- A cryopump's radiation shield is a thin copper pot hung by its floor from a cold station. This part backs the floor from inside. Datum: the floor's inner face and the pump's axis.
- Floor: 1.5 mm copper, flat to 142 mm radius, with a 56 mm central hole.
- Behind the floor, indium foil and the station cover a ring of 56 to 96 mm diameter.
- Six M4 screws on an 88 mm circle pass through from inside, on 9 mm washers. Each pulls with 2 kN. The indium must be pressed evenly.
- The pot is fitted over a 52 mm wide part that passes the central hole.
- A 12 mm hole at 136 mm radius stays open. Cold fins begin 20 mm from the floor.
- Up to 40 W flows through the floor to the station at about 80 K.
- Vacuum; stray radiation must not be reflected to the fins.
- 300 a year.

Six screws 44 mm apart would dish a 1.5 mm floor and squeeze the indium only around their washers. A 2 mm copper disc, soldered to the floor, makes it 3.5 mm thick there and (3.5 / 1.5)³ = 13 times as stiff. The 12 kN then spreads over the ring's 4,680 mm², about 2.6 MPa.

It also helps the heat on its way in. Between 110 and 48 mm radius, 40 W in 1.5 mm of copper costs 40 × ln(110/48) / (2π × 500 × 0.0015) = 7 K. With 3.5 mm it costs 3 K. That is why the disc is OFHC copper and much wider than the station, at 220 mm. Its edge stays 20 mm from the open hole.

The central hole is 56 mm, like the floor's, and clears the 52 mm part by 2 mm all round. The screw holes are 4.5 mm.

A flat disc needs only laser cutting and drilling. It is plated together with the shield, in black chrome, which absorbs stray radiation.

CAD program (OpenSCAD, mm):

```openscad
// Shield backing. Stiffens the shield's floor, and spreads the screws' force over the indium.

$fn = 96;

M4_CLEAR = 4.5;
STATION_1_PCD = 88;
SHIELD_HOLE = 56;
BACKING_D = 220;
BACKING_T = 2;
eps = 0.01;

module bore(d, z0, z1) {
    translate([0, 0, z0 - eps])
        cylinder(d = d, h = z1 - z0 + 2 * eps);
}

module make_tube(outside, inside, length) {
    difference() {
        cylinder(d = outside, h = length, $fn = 360);
        bore(inside, 0, length);
    }
}

difference() {
    make_tube(BACKING_D, SHIELD_HOLE, BACKING_T);
    for (a = [0:60:300])
        rotate([0, 0, a])
            translate([STATION_1_PCD / 2, 0, 0])
                bore(M4_CLEAR, 0, BACKING_T);
}
```
